- Gives a floor robot's drive wheel its grip on tiles, wood and short carpet.
- Datum: the centre of the wheel, on its axle, mm.
- The ABS hub is a plain drum 19 wide, 56 across in the middle and 55.6 at its edges. It has no flanges.
- The axle is planned 33 above the floor; 1 more does no harm.
- The wheel well leaves 35.5 ahead of the axle, 36 behind it, and 1.5 on either side of the hub; on the outer side a boss of the gear case, 29 from the axle, leaves only 0.6.
- Load: 16 N of weight, and up to 0.35 N m of drive, both ways.
- It climbs door sills 15 high, and meets grit and water.
- The moulder cannot put two materials in one tool.
- 100,000 a year, two per robot.

Since the tyre cannot be moulded onto its hub, it must hold by its own stretch. I mould it in TPE with a bore of 54.8 mm for the 56 mm hub, a stretch of 2.2%. At a modulus of about 5 MPa it presses on the drum with at least 45 N in all. At friction 0.5 that holds 22 N, against 0.35 / 0.028 = 12.5 N from the drive. The bore copies the hub's crown, which keeps the tyre centred.

It is 66 mm across as moulded, and grows to about 67 mm on the hub, which still clears the well.

Two rows of 24 slanting grooves bite on sill edges. They are 2 mm deep at the crown and leave 3.6 mm of rubber below. The rows are staggered by half a pitch, so the wheel runs more evenly. They end at the middle, where the mould parts.

CAD program (build123d, mm):

```python
"""Tyre, drawn lying flat: the axle runs along Z, and the origin is the wheel's centre."""

from math import cos, radians, sin
from build123d import *

SIDES = (1, -1)  # left, right
DRAFT = 1
TYRE_D = 66
TYRE_W = 19
HUB_D = 56
LUGS = 24


def polar(radius, angle, centre=(0, 0)):
    return centre[0] + radius * cos(radians(angle)), centre[1] + radius * sin(radians(angle))


def outline(*points):
    """A closed sketch through corners (u, v); a corner (u, v, r) is rounded to r."""
    with BuildSketch() as sketch:
        area = sum(a[0] * b[1] - a[1] * b[0] for a, b in zip(points, points[1:] + points[:1]))
        Polygon(*[p[:2] for p in (points if area > 0 else points[::-1])], align=None)
        for u, v, *radius in points:
            if radius:
                fillet(sketch.vertices().sort_by_distance((u, v, 0))[0], radius[0])
    return sketch.face()


def prism(sketch, z0, z1, draft=DRAFT, on=Plane.XY):
    """The sketch extruded from z0 to z1 above a plane; it narrows by the draft on its way."""
    solids = []
    for face in sketch if isinstance(sketch, list) else [sketch]:
        solid = Solid.extrude(Pos(0, 0, z0) * face, (0, 0, z1 - z0))
        if draft:
            flanks = [f for f in solid.faces() if abs(f.normal_at().Z) < 0.5]
            solid = solid.draft(flanks, Plane((0, 0, z0), z_dir=(0, 0, z1 - z0)), draft)
        solids.append(on * solid)
    return solids


def lathe(profile, at=(0, 0), start=0, end=360):
    """A profile in (radius, z) revolved about an upright axis."""
    return Pos(*at) * Rot(0, 0, start) * Solid.revolve(Plane.XZ * profile, end - start, Axis.Z)


def remove(solids):
    add(solids, mode=Mode.SUBTRACT)


def facing(angle, at=(0, 0, 0)):
    """An upright sketch plane that looks outward at this bearing: u runs anticlockwise, v up."""
    return Plane(at, x_dir=polar(1, angle + 90), z_dir=polar(1, angle))


def hub_rim(radius):
    """Crowned about the middle, for draft and to keep the tyre."""
    return [(radius - 0.2, -TYRE_W / 2), (radius, 0), (radius - 0.2, TYRE_W / 2)]


half, outside = TYRE_W / 2, TYRE_D / 2
with BuildPart() as part:
    add(lathe(outline(*hub_rim(HUB_D / 2 - 0.6), (outside - 0.4, half, 1.2), (outside, 0), (outside - 0.4, -half, 1.2))))
    for side in SIDES:  # two staggered rows of slanting grooves
        groove = outline((-1.6, 0), (0.6, 0), (3, side * 4.2), (3, side * (half + 1)), (-1.8, side * (half + 1)))
        remove([prism(groove, outside - 2, outside + 1, 0, facing(360 * (k + side / 4) / LUGS))[0] for k in range(LUGS)])

result = part.part
```
